Our mains filter needs a magnetic core for its common-mode choke: 1.3 mH in each of three phases. The phases carry 7.8 A each, but their currents cancel in the core, which sees only the interference.

Each phase gets ten turns of 1.7 enamelled wire in one layer, pulled through by hand within 100° of the core. The wire's enamel must not be nicked or chafed through.

The core lies flat on three seats in a plastic holder and is glued there. Measured from the holder's axis, barriers leave it the room between radius 10.7 and radius 18.8. They end 17 above the seats, and the wire over the core, which takes 1.9, should not stand above them.

It works in a warm, sealed housing on a conveyor, with shocks of 15 g. We build 10,000 filters a year, each with one core.

A closed ring gives the most inductance for ten turns, because the flux meets no air gap. It is pressed and sintered from manganese-zinc ferrite with a permeability of 10,000.

The ring is 36 outside, 23 inside and 14.5 high. That gives 2 x 10⁻⁷ x 10,000 x 10² x 0.0145 x ln(36 / 23) = 1.3 mH.

The bore is set by the wire. Inside the ring the turns' centres lie at a radius of about 10.45, where 10° is 1.82 long. Ten turns of 1.7 therefore just fit side by side in their 100°; a clearly smaller bore would force a second layer.

At 15 high, with 1.9 of wire and coat on top, it would end 0.1 under the barriers. But the coat beneath lifts it by 0.15, and firing scatters its height by 2%, or 0.3, so the wire could stand 0.35 above them. At 14.5 high, the wire ends at 0.15 + 14.79 + 1.9 = 16.84 at most, under the barriers' 17. To either side it has 0.8 of room, for scatter in firing and for its coat.

All edges are rounded at 1, and 0.15 of epoxy covers the ceramic, so that the wire bends over a smooth, insulated corner.

The part in CadQuery (millimetres):

```python
"""Choke core, about the holder's axis; z = 0 is the holder's underside, and the seats lie at CORE_SEAT."""

import cadquery as cq

CHOKE_CORE = (36, 23, 14.5)
CORE_SEAT = 4.2

outside, inside, height = CHOKE_CORE

result = (
    cq.Workplane("XY", origin=(0, 0, CORE_SEAT))
    .circle(outside / 2)
    .circle(inside / 2)
    .extrude(height)
    .faces("<Z or >Z")
    .edges()
    .fillet(1)
)
```
